The battery of a small outdoor robot goes in and out through the floor. Please design the cover that closes the hole and carries the pack; 200 a year. All positions are from the opening's centre. The opening is 214 x 154 mm in a 1.5 mm sheet floor whose underside is 14.5 mm above the glass; at least 8 mm must stay free under everything, screw heads included. The floor can take M3 clinch nuts anywhere on a 232 x 168 mm rectangle round the opening. A foam gasket, 2 mm thick and squeezed to 1.4 mm, lies between. The pack weighs 1.6 kg and measures 160 x 140 mm; a strap holds it down with four M4 fixings at ±96, ±30. Design for four times the pack's weight, with splash water from below.

Ground clearance leaves little room for ribs or a tray shape below the floor, so the hatch is a flat plate of 1.52 mm 5052, 248 x 182 mm, laser-cut with 10 mm corners. It overlaps the opening by 14 to 17 mm all round, enough for gasket and screws. Its underside stays 11.6 mm above the glass, and button heads under it still leave about 10 mm.

Four times the pack's weight is 63 N. Taken as a plain strip across the 168 mm between screw rows, that gives 63 x 168/8 = 1.3 N m, about 14 MPa, and a sag under 1 mm.

The gasket asks for more screws than the load does. Ten M3 screws stand at most 80 mm apart, so the thin edge doesn't bow between them. Their holes are 3.8 mm, which lets ten clinch nuts be slightly out of place. Four 4 mm holes take pressed-in studs for the strap, so the pack is strapped down on the bench and goes in with the plate.

The part in OpenSCAD (millimetres):

```openscad
// Battery hatch. Drops out of the floor with the battery on it.

$fn = 96;

SHEET = 1.52;  // 5052 sheet of tray, straps and covers
CLEAR_3 = 3.4;  // clearance hole
BELLY = [248, 182];
BELLY_CORNER = 10;
BELLY_RING = [232, 168];
BELLY_SCREW_AT = [75, 40];
STRAP_SCREW = [96, 30];
STRAP_STUD = 4;
SIDES = [1, -1];  // left, right
eps = 0.01;

// Points on both sides of the middle.
function paired(x, ys) = [for (y = ys, s = SIDES) [s * x, y]];

// Eight points on a rectangle, two on each side, at these distances from the sides' middles.
function round_about(ring, along) = concat(
    paired(ring[0] / 2, [-along[1], along[1]]),
    paired(along[0], [-ring[1] / 2, ring[1] / 2])
);

BELLY_SCREWS = concat(
    round_about(BELLY_RING, BELLY_SCREW_AT),
    [for (s = SIDES) [0, s * BELLY_RING[1] / 2]]
);  // from the hatch's middle
STRAP_SCREWS = paired(STRAP_SCREW[0], [-STRAP_SCREW[1], STRAP_SCREW[1]]);

module holes(spots, d) {
    for (p = spots)
        translate([p[0], p[1], -eps])
            cylinder(d = d, h = SHEET + 2 * eps);
}

module hatch() {
    difference() {
        linear_extrude(height = SHEET)
            offset(r = BELLY_CORNER)
                square([BELLY[0] - 2 * BELLY_CORNER, BELLY[1] - 2 * BELLY_CORNER], center = true);
        holes(BELLY_SCREWS, CLEAR_3 + 0.4);
        holes(STRAP_SCREWS, STRAP_STUD);
    }
}

hatch();
```
